The lower hinge of a stainless cabinet door needs its door-side half, welded into the door's edge. Datums are the hinge's upright axis and this part's top face, with the door shut. The inner face of the door's sheet lies 8 mm in front of the axis, and the outside of its side flange 10 mm to the left, seen from the front. A shoulder screw joins the halves: shoulder 8 × 30 mm, then 11 mm of M6 thread, head upward. Above the top face its shoulder must leave 19 mm for the fixed eye and its play. The fixed half has a flat stop, 15 mm wide, 10 mm from the axis, from 4 mm above the top face to 16 mm below. After 120° of opening the side flank must meet it squarely, with nothing touching earlier. The stop may take 21 N·m. A 15 mm square tube is welded below. Outdoors, unpainted; 200 a year.

Bar of stainless 304 welds to the door and needs no paint. At 200 a year it is milled, with outline, pin seat and thread cut in one set-up, so the bore stays true to the stop flank.

The block is 18 × 16 mm and 24 mm high. It fills the space from the door's sheet to the flange's outer face and meets the end of the tube. The shoulder is 30 mm long and 19 mm must stay free, so the 8 mm bore is 11 mm deep. M6 thread runs through the remaining 13 mm.

Square rear corners would strike the stop early, at 12.8 and 11.3 mm from the axis. Rounded to 8 and 4 mm, they stay within 10 mm and pass. The flank keeps a flat half, which meets the stop over 7.5 × 16 mm. Pressure grows outward from the axis, so 21 N·m / 5 mm makes 4.2 kN, with 70 MPa at the edge.

The model, in build123d:

```python
"""Lower hinge knuckle."""

from build123d import *

DOOR_D = 20
DOOR_T = 2
DOOR_GAP = 5
HINGE_IN = 10
HINGE_Y = 15
EYE_H = 12
BUSH_T = 1
HINGE_PIN = 8
SHOULDER_L = 30
END_PLAY = 6
KNUCKLE_R = DOOR_GAP + DOOR_D - DOOR_T - HINGE_Y
KNUCKLE_H, KNUCKLE_BORE = 24, SHOULDER_L - EYE_H - BUSH_T - END_PLAY
BORE_LEAD = 0.8  # chamfer at the mouth of the pin's bore


def make_upper_hinge_knuckle():
    """Welded into the door's edge, flush with the flange; the flank there meets the fixed half's stop when the door is fully open."""
    with BuildPart() as knuckle:
        with BuildSketch() as outline:
            with Locations((-HINGE_IN, 0)):
                Rectangle(HINGE_IN + KNUCKLE_R, 2 * KNUCKLE_R, align=(Align.MIN, Align.CENTER))
            fillet(outline.vertices().group_by(Axis.Y)[-1].sort_by(Axis.X)[0], KNUCKLE_R)
            fillet(outline.vertices().group_by(Axis.Y)[-1].sort_by(Axis.X)[-1], KNUCKLE_R / 2)
        extrude(amount=KNUCKLE_H)
        with Locations(Rot(180, 0, 0)):
            CounterSinkHole(HINGE_PIN / 2, HINGE_PIN / 2 + BORE_LEAD, KNUCKLE_BORE, 90)
        Hole(6 / 2)  # M6
    return knuckle.part


with BuildPart() as knuckle:
    mirror(make_upper_hinge_knuckle(), about=Plane.XY)

result = knuckle.part
```
